An empty wooden pallet is pushed up to a robot station until it touches this plate, and a photoelectric sensor behind the plate reports it. The plate is therefore the pallet's stop as well as the sensor's holder. Two per station, 240 a year, indoors.

Datum: the sensor's axis, 117 mm above the floor. The sensor's body is 97 mm square, with M5 threads 11 deep at 83 mm pitch both ways. Its round nose, 32 mm across, stands 4 mm out of the body's front and must never be touched by the pallet.

The plate lies on the station's 3 mm steel skirt, which has a window 104 mm square round the same axis. The skirt has M5 nuts at 80 mm to each side, 42 mm above and 72 mm below the axis. The floor is uneven by a few millimetres.

The nose fixes the least thickness: it stands 4 mm out, so a 5 mm plate leaves it 1 mm behind the face that the pallet hits. S235 takes the knocks, and the skirt backs the plate on both sides of the window and below it.

Nothing else may stand proud either, so all eight M5 screws are countersunk. A 90° sink from 11.2 to 5.5 mm is 2.85 mm deep and leaves 2.15 mm of metal under it. In 3 mm plate almost nothing would be left.

The outline is 186 x 142 mm with 10 mm corners, set 15 mm below the sensor's axis to match the skirt's nuts. It covers the window on all sides and ends 31 mm above the floor. The hole for the nose is 34 mm, 1 mm clear all round.

The plate is laser cut, then drilled and countersunk in a jig.

The part in FreeCAD (millimetres):

```python
"""Sensor plate. The pallet's stop: its screws are sunk, and the sensor's nose lies 1 behind its face."""

import FreeCAD as App
import Part
from FreeCAD import Vector

CLEAR = {3: 3.4, 4: 4.5, 5: 5.5, 6: 6.6, 8: 9, 10: 11, 12: 13.5}
SENSOR_Z = 117
SENSOR_PLATE = (186, 142)
SENSOR_PLATE_Z = 102
SENSOR_CORNERS = (160, 114)
SENSOR_PITCH = 83
SENSOR_NOSE = 32
SENSOR_PLATE_T = 5


def corners_of(w, h, x=0, y=0):
    return [(x + i * w / 2, y + k * h / 2) for i in (-1, 1) for k in (-1, 1)]


def holes(shape, top, spots, d, depth):
    """Plain holes that go into a face, against its z."""
    return shape.cut([Part.makeCylinder(d / 2, depth, Vector(x, y, top - depth)) for x, y in spots])


def sensor_screws():
    return corners_of(SENSOR_PITCH, SENSOR_PITCH)


def sensor_plate_screws():
    return corners_of(*SENSOR_CORNERS, 0, SENSOR_PLATE_Z - SENSOR_Z)


middle = SENSOR_PLATE_Z - SENSOR_Z
width, height = SENSOR_PLATE
plate = Part.makeBox(width, height, SENSOR_PLATE_T, Vector(-width / 2, middle - height / 2, 0))
plate = plate.makeFillet(10, [e for e in plate.Edges if e.BoundBox.ZLength > SENSOR_PLATE_T / 2])
plate = holes(plate, SENSOR_PLATE_T, [(0, 0)], SENSOR_NOSE + 2, SENSOR_PLATE_T)

screws = sensor_plate_screws() + sensor_screws()
plate = holes(plate, SENSOR_PLATE_T, screws, CLEAR[5], SENSOR_PLATE_T)
hole_r = CLEAR[5] / 2
sink_r = 2.24 * 5 / 2
sink_depth = sink_r - hole_r  # 90 degree countersink
plate = plate.cut([
    Part.makeCone(hole_r, sink_r, sink_depth, Vector(x, y, SENSOR_PLATE_T - sink_depth))
    for x, y in screws
])

result = plate
Part.show(result)
```
